A patrol robot carries its cameras on a mast. This part joins the mast's foot to the post that stands on the frame. The datum is the centre of its top face.

- Below: a mild steel post, 80 mm square outside, 2 mm wall, 5 mm corner radius, centred.
- Above: the mast's foot, 132 mm square, on a 2 mm cover sheet. Its four M10 screws come from above on a 108 × 108 mm square and reach 12 mm below the datum. The cover sheet hides the underside, so the joint must be made and undone from above alone.
- In the middle: a round socket, body 24 mm, reaching 20 mm down. Its flange lies on top, held by four M3 screws on a 32 mm circle, on the diagonals.
- Load: 340 N m of bending from the mast, in any direction.
- Place: under a rain cover, in damp air.
- Number: 100 a year.

The joint is made from above alone, with nobody to hold a nut below, so the threads are in the plate itself. I cut it by laser from 10 mm S235, which welds to the steel post and gives an M10 screw one diameter of thread. The M10 and M3 holes are then drilled and tapped.

The outline is 134 mm square, which leaves 13 mm from each bolt's centre to the edge. A 40 mm radius scallop in each side removes metal between the bolts. It stops 52 mm from the centre, so 12 mm remain outside the post's face for the weld.

Bending over a diagonal is the worst case: 340 N m / 153 mm puts 2.22 kN on one bolt. That bolt is 22 mm outside the post's corner, where the plate is 53 mm wide. The stress there is 49 N m / 883 mm³ = 55 MPa, far below the steel's 235. The socket's body passes a 24.5 mm hole.

The part in build123d (millimetres):

```python
"""Tower plate. The origin is the centre of its underside; the brief's datum lies at z = 10."""

import math
from build123d import *

FOOT_BOLTS = 108
TOWER_PLATE = 134
TOWER_PLATE_T = 10
SOCKET_D = 24
SOCKET_CIRCLE = 32


def grid(pitch_x, pitch_y, x=0, y=0):
    """The corners of a rectangle of screws; a pitch of 0 gives a pair."""
    return sorted({(x + i * pitch_x / 2, y + j * pitch_y / 2) for i in (-1, 1) for j in (-1, 1)})


def ring(circle, count=4, start=45):
    """Evenly spaced points on a bolt circle."""
    turns = [math.radians(start + 360 * k / count) for k in range(count)]
    return [(circle / 2 * math.cos(a), circle / 2 * math.sin(a)) for a in turns]


with BuildPart() as plate:
    with BuildSketch():
        RectangleRounded(TOWER_PLATE, TOWER_PLATE, 10)
        Circle(SOCKET_D / 2 + 0.25, mode=Mode.SUBTRACT)
        with PolarLocations(TOWER_PLATE / 2 + 25, 4):
            Circle(40, mode=Mode.SUBTRACT)
    extrude(amount=TOWER_PLATE_T)
    with Locations(ring(SOCKET_CIRCLE)):
        Hole(1.5)
    with Locations(grid(FOOT_BOLTS, FOOT_BOLTS)):
        Hole(5)

result = plate.part
```
